A safety prop for a loader's arms is a steel channel laid over a 30 mm cylinder rod, and this piece closes each of its ends: it centres the rod and passes the load into the channel. Measured from the channel's inner floor, the walls are 54 mm high and stand 58 mm apart, with 5 mm radii at the floor, and an 8 mm retaining pin crosses further along at 44 mm. Up to 50 kN comes in on the end face, from either a gland 60 mm across or a 42 mm square clevis shoulder, both round the rod; two props with two ends each make 240 a year, used outdoors.

The piece must let the rod in from the open side and still give the gland or clevis a face to push on. It is a flat plate of 12 mm S235, laser cut and welded to the channel's floor and both walls.

It fills the channel, 58 × 54, with 6 mm corner radii that clear the bends. A notch 32 wide runs in from the open side and ends in a half circle centred 23 above the floor. The rod has 1 mm of play on each side, and its far surface lies at 38, so the pin, which starts at 40, keeps it in.

The clevis is the smaller face. The notch leaves about 690 mm² of its 42 mm square in contact, on three sides of the rod: 50 kN gives 72 N/mm², well below yield. Bending sets the thickness: beside the open notch, each leg takes 7.6 kN of this on a strip 5 × 21, 10.5 mm from the wall. Its root is 31 high, and in a 6 mm plate it would see about 430 N/mm² where S235 yields at 235; at 12 mm it sees about 107 N/mm². The notch's mouth has rounded corners, so they do not scratch the chrome as the prop is laid on.

The part in CadQuery (millimetres):

```python
"""Prop saddle. It centres the prop on the rod, and bears on the gland or the clevis on three sides of it.

Y runs toward the open side from the channel's outer face, which lies 4 under its inner floor.
"""

import cadquery as cq

COVER_T = 4
PROP_W, PROP_H, SADDLE_T, SADDLE_NOTCH, SADDLE_ROD = 66, 58, 12, 32, 27

half, notch, bed = PROP_W / 2 - COVER_T, SADDLE_NOTCH / 2, SADDLE_ROD - SADDLE_NOTCH / 2

saddle = (
    cq.Workplane("XY")
    .moveTo(-half, COVER_T)
    .lineTo(half, COVER_T)
    .lineTo(half, PROP_H)
    .lineTo(notch, PROP_H)
    .lineTo(notch, SADDLE_ROD)
    .threePointArc((0, bed), (-notch, SADDLE_ROD))
    .lineTo(-notch, PROP_H)
    .lineTo(-half, PROP_H)
    .close()
    .extrude(SADDLE_T / 2, both=True)
)

# Outer corners at the channel's floor
saddle = saddle.edges("|Z").edges("<Y").fillet(6)

# Lips of the notch
lips = cq.selectors.BoxSelector((-notch - 1, PROP_H - 1, -SADDLE_T), (notch + 1, PROP_H + 1, SADDLE_T))
saddle = saddle.edges("|Z").edges(lips).fillet(4)

result = saddle
```
